- This piece is the daytime signal of a folding warning triangle: fluorescent red, filling the space inside three ABS bars.
- Datum: midway between its two lower fixings; x right, y up.
- Lower fixings: 6 mm eyelet stems at (±181, 0). Top fixing: a round collar, 8 mm across, at (0, 348.2).
- The opening to fill has corners at (±165.8, 25) and (0, 312). At least 315 cm² of colour must show.
- Approval asks for an open triangle in the centre, with sides of at least 70 mm.
- It must stay hidden behind the bars, whose lower edge is at y = −11 and whose top is at y = 366.
- It is spread and folded by hand at each use, touches the bars in a hot boot for years, and flaps in wind and rain.
- 200,000 a year.

The film must fold flat many times and show colour from both lower corners to the top. Soft fluorescent PVC, 0.3 mm thick, does that; a polymeric plasticiser keeps it from attacking the ABS bars in the heat.

The outline is the triangle through the fixings, raised 5 mm at the top and widened by 10 mm all round. That gives the holes material to pull on, rounds the corners and keeps the lower edge at y = −10, just behind the bar.

The vent has 82 mm sides, 12 mm over the minimum, and takes 29 of the opening's 476 cm², so 447 cm² still shows. Its corners have a 4 mm radius, because a sharp one would start a tear in the wind.

The eyelet holes are 6.2 mm. The top hole is 9 mm, loose on its collar. One steel-rule die cuts outline, vent and holes in a single stroke, so their positions can't drift.

The part in CadQuery (millimetres):

```python
"""Film."""

from math import radians, sin, sqrt
import cadquery as cq

LEFT, RIGHT = -1, 1
SPAN = 394  # pivot to pivot
SWING = 60
HEIGHT = SPAN * sin(radians(SWING))
BRACKET_X = 126
EAR_OUT = 12
SLIT = 3
EAR_PITCH = 34
HOOK_W = 12
HOOK_X = EAR_PITCH + EAR_OUT + SLIT + HOOK_W / 2
FILM_T, FILM_MARGIN, FILM_TOP = 0.3, 10, 5
EYELET_Y = -7  # from the base's middle
EYELET_HOLE = 6.2
COLLAR_HOLE = 9
EYELETS = [(side * (BRACKET_X + HOOK_X), 0) for side in (LEFT, RIGHT)]
FILM_HOLES = [*[(at, EYELET_HOLE) for at in EYELETS], ((0, HEIGHT - EYELET_Y), COLLAR_HOLE)]
FILM_CORNERS = [*EYELETS, (0, HEIGHT - EYELET_Y + FILM_TOP)]
VENT_SIDE, VENT_R, VENT_Y = 82, 4, HEIGHT / 3 - EYELET_Y

film = cq.Workplane("XY").polyline(FILM_CORNERS).close().offset2D(FILM_MARGIN)
for at, d in FILM_HOLES:
    film = film.moveTo(*at).circle(d / 2)
film = film.extrude(FILM_T / 2, both=True)

vent = (
    cq.Workplane("XY", origin=(0, VENT_Y, 0))
    .transformed(rotate=(0, 0, 90))
    .polygon(3, 2 * VENT_SIDE / sqrt(3))
    .extrude(FILM_T, both=True)
    .edges("|Z")
    .fillet(VENT_R)
)

result = film.cut(vent)
```
